A caravan mover's coupling post tilts about an M12 bolt and has to stay at whatever angle the user leaves it; its own weight pulls with about 1 N m. Across the post runs a steel tube, 44 mm long with a 20 mm bore, centred between two flat steel ears 58 mm apart. One of these parts goes in each end of the tube, guides it on the bolt and fills the space to the ear. The bolt is tightened to about 1 kN. At full pull the post tilts on the bolt, and one part may see some 7 kN radially. There is no greasing, and water and grit get in. Yearly need: 3,000.

The part is bearing, spacer and friction disc in one. Acetal runs dry on steel and hardly swells in water, and at 3,000 a year it is turned from bar.

A flange 7 mm thick fills the gap between tube and ear. It is 38 mm across: with two of them, a friction of 0.2 and a mean radius of about 13 mm, 1 kN gives roughly 5 N m, five times what the post's weight asks.

The sleeve is 14 mm long and 20.1 mm across, a 0.1 mm press in the tube, so the bush turns with the post and rubs on the ear and the bolt, not in the tube. The bore is 12.2 mm.

The 7 kN case is the weak point. Over 14 × 12.2 mm it is 41 MPa, against a yield of about 65. The flanges should share it, but creep is to be tested.

CAD program (build123d, mm):

```python
"""Hinge bush. Pressed into the cross tube; its flange is the friction disc that keeps the tower where it is put."""

from build123d import *

HINGE_D = 12
BUSH_FLANGE_D = 38
BUSH_FLANGE_T = 7
BUSH_D = 20
BUSH_L = 14
HINGE_BORE = HINGE_D + 0.2
BUSH_TIGHT = 0.1


def turned(*points):
    """A half section in the XZ plane, from (radius, z) corners."""
    with BuildSketch(Plane.XZ) as section:
        Polygon(*points, align=None)
    return section.sketch


bore, r, f = HINGE_BORE / 2, (BUSH_D + BUSH_TIGHT) / 2, BUSH_FLANGE_D / 2
section = turned((bore, -BUSH_L), (r - 0.5, -BUSH_L), (r, 0.5 - BUSH_L), (r, 0), (f - 0.5, 0), (f, 0.5), (f, BUSH_FLANGE_T - 0.5), (f - 0.5, BUSH_FLANGE_T), (bore + 0.5, BUSH_FLANGE_T), (bore, BUSH_FLANGE_T - 0.5))
with BuildPart() as bush:
    revolve(section, Axis.Z)

result = bush.part
```
